Four of these pieces bring a flooded underwater robot level in the water, and each must weigh at least 0.14 kg in air. Each is carried on the upright face of a 10 mm plastic plate with two 4.5 mm holes, 30 mm apart on a level line; the M4 screws come through from the far side and stand 8 mm out of the plate, and a foam float begins 12 mm above the line of the holes. Under the aft two pieces the belly shell rises toward the tail: at their outboard end, 25 mm from the middle of the holes, it lies 11 mm below that line at 20 mm from the plate, and 10 mm below it at 26 mm. It lies bare in fresh or sea water for years, carries only its own weight, and is needed 20 times a year; a later change of trim should not need new holes in the plate.

The job is mass in a small space that stays wet. Stainless steel 316 needs no coating, and a block of 50 × 20 × 20 mm weighs about 0.16 kg. In aluminium the same block would weigh a third of that.

It is sawn from 20 mm square bar, so sawing to length and two holes are the only work. The holes are M4, 30 mm apart and centred on one long face, with 10 mm of thread for the 8 mm of screw, so the screws don't bottom before they clamp. Their line runs along the middle, which puts the top edge 10 mm above it and 2 mm below the float.

If the trim changes, a bar of another thickness, still 20 mm high, takes the same two holes and the same screws. Nothing in the plate has to move. The aft two can grow to 25 mm, which is 0.2 kg each, if the lower edge away from the plate gets a 3 mm chamfer, which leaves over 0.6 mm to the belly shell. A square edge would clear it by only 0.2 mm, and the weight can drop 0.25 mm in the 4.5 mm holes; beyond 26 mm a square edge strikes the shell. Much more mass than that needs another place.

The part in CadQuery (millimetres):

```python
"""Trim weight. The face at z = 0 bears on the plate, and z runs away from it; y is up, and the origin lies midway between the holes."""

import math
import cadquery as cq

WEIGHT = (50, 20, 20)
WEIGHT_PITCH = 30
PITCH = 0.7  # M4
POINT = math.tan(math.radians(31))  # a drill's point, per mm of radius

d, depth = 4, 10
core, below = d - PITCH, 2 * PITCH

# Half the section of a tapped hole, with its tapping drill running on below the thread
tool = (
    cq.Workplane("XZ")
    .polyline([
        (0, -1),
        (d / 2, -1),
        (d / 2, depth),
        (core / 2, depth),
        (core / 2, depth + below),
        (0, depth + below + core / 2 * POINT),
    ])
    .close()
    .revolve(360, (0, 0, 0), (0, 1, 0))
)

weight = cq.Workplane("XY").box(*WEIGHT, centered=(True, True, False))
for s in (-1, 1):
    weight = weight.cut(tool.translate((s * WEIGHT_PITCH / 2, 0, 0)))

result = weight
```
